The flight controller of a spraying drone needs a seat over the power board, inside a closed body. Datum: the middle of the seat.

- Four M3 standoffs on 52 x 40 mm carry it, 12 mm over a board that is live at 50 V.
- The lid's underside is 27.1 mm over the standoffs' tops. The controller takes 24 mm of that, with its damping pads.
- The controller is 45 mm long, along the 52 mm pitch, and 35 mm wide. The buyer straps it down with a band up to 15 mm wide and 1 mm thick, which passes over it.
- The air may be damp.
- Yearly need: 300.

A shelf 12 mm over live copper should not conduct, so it is phenolic laminate. A flat plate with holes needs only a router.

Height limits the thickness: 27.1 less 24 leaves 3.1 mm. A 2 mm shelf leaves 1.1 mm over the controller, enough for the band.

The outline is 64 x 52 mm with 5 mm corners, which leaves 4.3 mm of laminate outside each 3.4 mm screw hole. Two strap slots, 16 x 3.2 mm, lie between the screws at each end, 26 mm from the middle. The controller ends at 22.5 mm, so the band comes up just beside it and pulls it straight down on its pads.

CAD program (CadQuery, mm):

```python
"""Controller shelf."""

import cadquery as cq

CLEAR = {3: 3.4, 4: 4.5}  # clearance holes, ISO 273
BOARD_HOLES = (52, 40)
SHELF = (64, 52)
SHELF_T = 2
SHELF_R = 5
SHELF_SLOT = (16, 3.2)


def mirrored(points):
    return [(s * x, y) for x, y in points for s in (1, -1)]


def corners(width, length):
    return mirrored([(width / 2, length / 2), (width / 2, -length / 2)])


shelf = (
    cq.Workplane("XY")
    .box(*SHELF, SHELF_T, centered=(True, True, False))
    .edges("|Z")
    .fillet(SHELF_R)
    .faces(">Z")
    .workplane(origin=(0, 0, SHELF_T))
    .pushPoints(corners(*BOARD_HOLES))
    .hole(CLEAR[3])
    .faces(">Z")
    .workplane(origin=(0, 0, SHELF_T))
    .pushPoints(mirrored([(BOARD_HOLES[0] / 2, 0)]))
    .slot2D(*SHELF_SLOT, angle=90)
    .cutThruAll()
)

result = shelf
```
